Six coils on a linear motor's iron core have to be held, insulated and cooled as one block. Datum: centre of the wound teeth's tips; x along travel, z up, in mm.

- Core: 104 × 35, top at z 34, which must bear on the carriage plate to shed up to 22 W. Six teeth at 16 pitch reach z 0; a shorter tooth at each end stops at z 2. Two steel bars lie in slots across the yoke, at x ±24; four M4 screws from the carriage plate hold the core by them, at y ±10.
- Coils: 14 × 45 outside, z 2 to 22, 45 g each, at up to 600 V. Each is wound on an insulating sleeve 0.3 thick, z 0 to 24. Thermal sensors lie on their ends, and all wire joints lie beside the core.
- Leads rise at x −29.5, y −20.5.
- Magnet track: 0.7 below the teeth.
- Room: 50 wide between the guide blocks; above z 21, a pocket 110 × 50 with corner radius 6.
- The winding may reach 110 °C before it trips.
- A crash stops the empty 3 kg carriage with 6.5 kN.
- Cleanroom air, 5 to 40 °C; 400 a year.

Filled epoxy is cast under vacuum round the wired core, tooth faces down. Four waxed screws through the mould's bridge place the bars and keep the resin out of their threads. It has to fill gaps of 2 mm between coils at up to 600 V, where trapped air would weaken the insulation and hold heat.

The block is 108 × 49 × 33.5. That puts 2 mm of resin over the coils' ends and the core's ends, and leaves 0.5 at each side of the pocket and 1.0 at each end. Its corners have a radius of 5; square ones would foul the pocket's.

Below, the resin ends flush with the wound teeth, so it covers the copper by 2 mm and takes nothing from the 0.7 running gap. Above, it stops 0.5 short of the core's top, so that only iron bears on the carriage plate and carries the heat away. Beside the core's yoke it is (49 − 35)/2 = 7 wide, which buries the joints and grips the leads.

In a crash a coil pushes with 0.045 × 6,500/3, about 100 N. Over its 45 × 20 side that is 0.11 MPa, which is little for epoxy.

CAD program (CadQuery, mm):

```python
"""Potting."""

import cadquery as cq

POLE = 12
STACK = 35
TOOTH_PITCH = POLE * 4 / 3
TEETH = [(i - 2.5) * TOOTH_PITCH for i in range(6)]
TOOTH_W, TOOTH_H, END_TOOTH, CORE_L, CORE_H = 5, 24, 3, 104, 34
SLEEVE_T, COIL_H, RESIN, CUT_PLAY = 0.3, 20, 2, 0.3
EYE_R = 1
EYE_W, EYE_L = TOOTH_W + CUT_PLAY, STACK + CUT_PLAY + EYE_R
COIL_BUILD = (TOOTH_PITCH - RESIN - EYE_W) / 2 - SLEEVE_T
POT_L, POT_W, POT_H, POT_R = CORE_L + 2 * RESIN, 49, CORE_H - 0.5, 5  # only the core seats on the plate
SENSOR = (5, 3, 2)
SENSORS = [(x, -(EYE_L + SENSOR[1]) / 2 - SLEEVE_T) for x in TEETH[2:]]  # the silicon sensor, then a PTC in each phase
ON_FLOOR = (True, True, False)


def eye(build=0):
    """The winding mandrel, with so much wound on it."""
    return EYE_W + 2 * build, EYE_L + 2 * build, EYE_R + build


def make_wound(build, z, height):
    """The filled outline of a winding, on every tooth."""
    width, length, radius = eye(build)
    return (
        cq.Workplane("XY", origin=(0, 0, z))
        .pushPoints([(x, 0) for x in TEETH])
        .rect(width, length)
        .extrude(height)
        .edges("|Z")
        .fillet(radius)
    )


# the resin between tooth and sleeve is left out, and so is that round the bars
core = (
    cq.Workplane("XY", origin=(0, 0, RESIN))
    .box(CORE_L, STACK, CORE_H - RESIN, centered=ON_FLOOR)
    .cut(cq.Workplane("XY").box(CORE_L - 2 * END_TOOTH, STACK, TOOTH_H, centered=ON_FLOOR))
)
sleeves = make_wound(SLEEVE_T, 0, TOOTH_H)
coils = make_wound(SLEEVE_T + COIL_BUILD, RESIN, COIL_H)
sensors = (
    cq.Workplane("XY", origin=(0, 0, RESIN + COIL_H))
    .pushPoints(SENSORS)
    .rect(SENSOR[0], SENSOR[1])
    .extrude(SENSOR[2])
)

result = (
    cq.Workplane("XY")
    .rect(POT_L, POT_W)
    .extrude(POT_H)
    .edges("|Z")
    .fillet(POT_R)
    .cut(core)
    .cut(sensors)
    .cut(sleeves)
    .cut(coils)
)
```
